- The axle of a swinging blade in a hand pipe cutter; it also ties the two body shells together there.
- Datum: the blade's middle plane, measured along the bolt's axis.
- Blade: 2.5 mm thick, 6 mm bore, must always swing freely. It loads the bolt with 5.4 kN at mid-length.
- Shells: aluminium A380, with 6 mm bores, which run from 1.4 mm either side of the datum out to the seats. Front seat at +13.5 mm, in a hexagon pocket 8.4 mm across flats and 3 mm deep. Rear seat at −13.5 mm, in a round recess 9.8 mm across and 3 mm deep. Paint may add a few tenths to the length.
- The user takes the bolt out on site, without tools, to change the blade.
- Outdoors, wet and dusty.
- 40,000 a year.

The load crosses the shank on both sides of the blade: 5,400 / 2 / 27 = 100 MPa in shear on a 5.88 mm shank, easy for hardened 23MnB4. That diameter leaves 0.12 mm of running play in the bores.

The bores begin 0.15 mm from the blade's faces, so the shank bends little. If only the first 4 mm of each bore carries, the aluminium bears 2,700 / (4 × 5.88) = 115 MPa, and A380 yields at about 160 MPa. The arm is then 2.8 mm and the shank's section modulus 20 mm³: 2,700 × 2.8 / 20 = 380 MPa in bending, where even class 8.8 yields only at 640 MPa.

The blade must not be pinched, so the shank is 27.5 mm long where the seats are 27 mm apart. An M4 nut with a wave washer locks against the shoulder and leaves 0.5 mm of float, which also takes up the paint. The threaded end is 10.3 mm long, enough for a high knurled nut that fingers can turn.

The hexagon head, 8 mm across flats, drops into the pocket and holds the bolt still while the nut is turned. It is 3.5 mm high.

At this volume the bolt is cold headed, the hexagon trimmed and the thread rolled, then hardened, blackened and oiled. The black alone does not keep rust off, and a rusted bolt would not come out by hand, so the user oils it again at each blade change.

CAD program (FreeCAD, mm):

```python
"""Blade bolt. Z = 0 is the underside of the head, at +13.5 mm from the blade's middle plane; the shank runs toward -Z."""

import math

import FreeCAD as App
import Part
from FreeCAD import Vector

PLAY = 0.12  # comes off the shank's diameter
SHELL_HALF = 15.5
BORE = 6
HEX_AF = 8
HEX_ROUND = 9.4
HEX_H = 3.5
HEX_SEAT = SHELL_HALF - 2
END_FLOAT = 0.5
THREAD_D = 4
NUT_H = 9.5
WASHER_GAP = 0.8
SHANK_L = 2 * HEX_SEAT + END_FLOAT  # the nut locks against its shoulder and cannot pinch the blade
BOLT_L = SHANK_L + WASHER_GAP + NUT_H

r, t = (BORE - PLAY) / 2, THREAD_D / 2

head = Part.makePolygon([
    Vector(0, 0, HEX_H),
    Vector(HEX_AF / 2, 0, HEX_H),
    Vector(HEX_ROUND / 2, 0, HEX_H - 0.4),
    Vector(HEX_ROUND / 2, 0, 0),
    Vector(r + 0.2, 0, 0),
])
c = 0.2 * math.cos(math.pi / 4)
neck = Part.Arc(
    Vector(r + 0.2, 0, 0),
    Vector(r + 0.2 - c, 0, c - 0.2),
    Vector(r, 0, -0.2),
).toShape()
shank = Part.makePolygon([
    Vector(r, 0, -0.2),
    Vector(r, 0, -SHANK_L),
    Vector(t, 0, -SHANK_L),
    Vector(t, 0, 0.5 - BOLT_L),
    Vector(t - 0.5, 0, -BOLT_L),
    Vector(0, 0, -BOLT_L),
    Vector(0, 0, HEX_H),
])
profile = Part.Face(Part.Wire(head.Edges + [neck] + shank.Edges))
bolt = profile.revolve(Vector(0, 0, 0), Vector(0, 0, 1), 360)

hex_r = HEX_AF / 2 / math.cos(math.pi / 6)
corners = [
    Vector(hex_r * math.cos(i * math.pi / 3), hex_r * math.sin(i * math.pi / 3), 0)
    for i in range(6)
]
hexagon = Part.Face(Part.makePolygon(corners + [corners[0]])).extrude(Vector(0, 0, HEX_H))
around_hex = Part.makeCylinder(HEX_ROUND, HEX_H).cut(hexagon)

result = bolt.cut(around_hex)
Part.show(result)
```
